We need a part to keep the output wheel of a gear motor at its distance from one of the shaft's bearings. Take the wheel's side face as datum. The bearing's inner ring starts 8.5 mm from it.

Between them the shaft measures 40.01 mm. It steps up to 41.96 mm only 0.5 mm inside the wheel's hub. The hub's bore is chamfered to 43.6 mm at its mouth, and its 12 mm keyway reaches 24.3 mm from the axis. The bearing's inner ring is 52.8 mm across its face, and its outer ring, which stands still, begins at 67 mm.

Everything turns together at 36 rpm in splashed gear oil. At 400 Nm the wheel's 11° helical teeth, at 54 mm radius, push along the shaft with 1,440 N, toward the bearing in one direction of rotation. The part slides on by hand before the bearing is pressed home. Yearly need: 3,000.

All this part does is pass 1,440 N from the wheel to the bearing's inner ring, so it is a plain ring 8.5 mm long. It is parted from C45 tube, and the ends are ground parallel so that they bear evenly on the ring and the hub.

The 40.2 mm bore has 0.19 mm of play on the shaft and slides on by hand. It is still smaller than the 41.96 mm step, but that step begins inside the hub, so the ring meets the wheel first.

The outside is 50 mm. That stays within the inner ring's 52.8 mm face and well clear of the outer ring. Against the hub's chamfer it leaves a contact band from 43.6 to 50 mm, about 440 mm² without the keyway, so the pressure is 1,440/440 = 3.3 MPa.

The part in OpenSCAD (millimetres):

```openscad
// Output spacer.

$fn = 96;

output_wheel_width = 35;
output_bearing_x = 36;
stage_x = -10;

inside = 40.2;
outside = 50;
length = output_bearing_x + stage_x - output_wheel_width / 2;

eps = 0.01;

module ring(inside, outside, length) {
    difference() {
        cylinder(d = outside, h = length);
        translate([0, 0, -eps])
            cylinder(d = inside, h = length + 2 * eps);
    }
}

ring(inside, outside, length);
```
